In a six-legged toy, links in the open carry the crank's motion to the tops of the legs. One part must serve in two places on each side, turned over in the second: four per toy, 400,000 a year.

It joins two parallel pins, 22.7 mm apart. The lower one is a journal 4.9 mm across, in the first place of acetal, on the crank, and in the second of ABS, on the body. From the shoulder behind it, which is zero, the link has 2.4 mm of room along the journal. The upper one is an ABS pin 3.6 mm across, fixed to a leg. Its free length runs from -0.4 to 5.8 mm, between a snap barb and the leg. Another link crosses at 3.1 mm. Turned over, all this holds within 0.1 mm.

If a child holds a leg, the motor pulls or pushes with 11 N. The crank turns at about 150 rpm. There will be no grease, since hands touch this part.

The link rubs on plastic pins without grease. Plain acetal would suit the ABS pins but not the crank's journal, which is acetal too: dry, the two squeak and wear fast. The link is therefore moulded in acetal with about 20% PTFE, which runs dry on both. The PTFE costs about a quarter of the acetal's strength, of which the link has plenty. The mould is two plain plates that part in the middle of the bar.

The bar is 2.0 mm thick, which leaves 0.4 mm of the room at the lower pin, and 4.2 mm wide. The lower eye is 6.8 mm across with a 5.0 mm bore. Its ring is the weakest section: 11 N on 2 x 0.9 x 2.0 mm gives 3 MPa, so wear and handling matter more than strength.

The upper pin is much longer than the bar is thick. A plain eye would slide along it and tilt into the crossing link. A sleeve, 5.4 mm across and 5.9 mm long, therefore fills the free length with 0.3 mm to spare. It stands out 0.5 mm on one side and 3.4 mm on the other, which suits both places when the link is turned over. Its bore is 3.7 mm.

Small chamfers take the edges off for fingers.

The model, in CadQuery:

```python
"""Link, of acetal with about 20% PTFE. The origin is on the lower pin's axis, in the middle of the bar; x runs to the upper pin. In the first place the shoulder lies at z = -1.2, and z points away from it."""

import math
import cadquery as cq

PIN_PLAY = 0.1  # of the linkage's pins in their bores; the cores are lapped to size after the first shots
LEAD_IN = 0.3
LINK_LENGTH = 22.7
LINK_THICK, LINK_WIDTH, EYE_D, TOP_EYE_D = 2.0, 4.2, 6.8, 6.4
INNER_LINK_Y, OUTER_LINK_Y = 18.4, 21.3  # inner faces of the two layers of links, from the toy's middle; the first place's shoulder is at 18.2
SLEEVE_D, EYE_RIM = 5.4, 0.5  # a link's upper eye reaches through both layers, and past them by its rim
PIN_D = 4.2
TOP_PIN_D = 3.6
BARB = 0.3
BORE = PIN_D + PIN_PLAY
JOURNAL_D = BORE + 2 * BARB


def link_outline(length):
    y = LINK_WIDTH / 2
    x0 = math.sqrt((EYE_D / 2) ** 2 - y**2)
    x1 = length - math.sqrt((TOP_EYE_D / 2) ** 2 - y**2)
    return (
        cq.Workplane("XY", origin=(0, 0, -LINK_THICK / 2))
        .moveTo(x0, -y)
        .lineTo(x1, -y)
        .threePointArc((length + TOP_EYE_D / 2, 0), (x1, y))
        .lineTo(x0, y)
        .threePointArc((-EYE_D / 2, 0), (x0, -y))
        .close()
    )


def link_eyes(length):
    """The bores of a link, which the pins' tapered tips find, and the sleeve that takes the upper one through both layers."""
    ends = (-LINK_THICK / 2 - EYE_RIM, LINK_THICK / 2 + OUTER_LINK_Y - INNER_LINK_Y + EYE_RIM)
    plane = cq.Workplane("XY", origin=(0, 0, ends[0]))
    bores = (
        plane.circle((JOURNAL_D + PIN_PLAY) / 2)
        .moveTo(length, 0)
        .circle((TOP_PIN_D + PIN_PLAY) / 2)
        .extrude(ends[1] - ends[0])
    )
    sleeve = (
        cq.Workplane("XY", origin=(length, 0, ends[0]))
        .circle(SLEEVE_D / 2)
        .extrude(ends[1] - ends[0])
    )
    return bores, sleeve


bores, sleeve = link_eyes(LINK_LENGTH)
link = (
    link_outline(LINK_LENGTH)
    .extrude(LINK_THICK)
    .faces("|Z")
    .edges()
    .chamfer(LEAD_IN)
    .union(sleeve)
    .cut(bores)
)

result = link
```
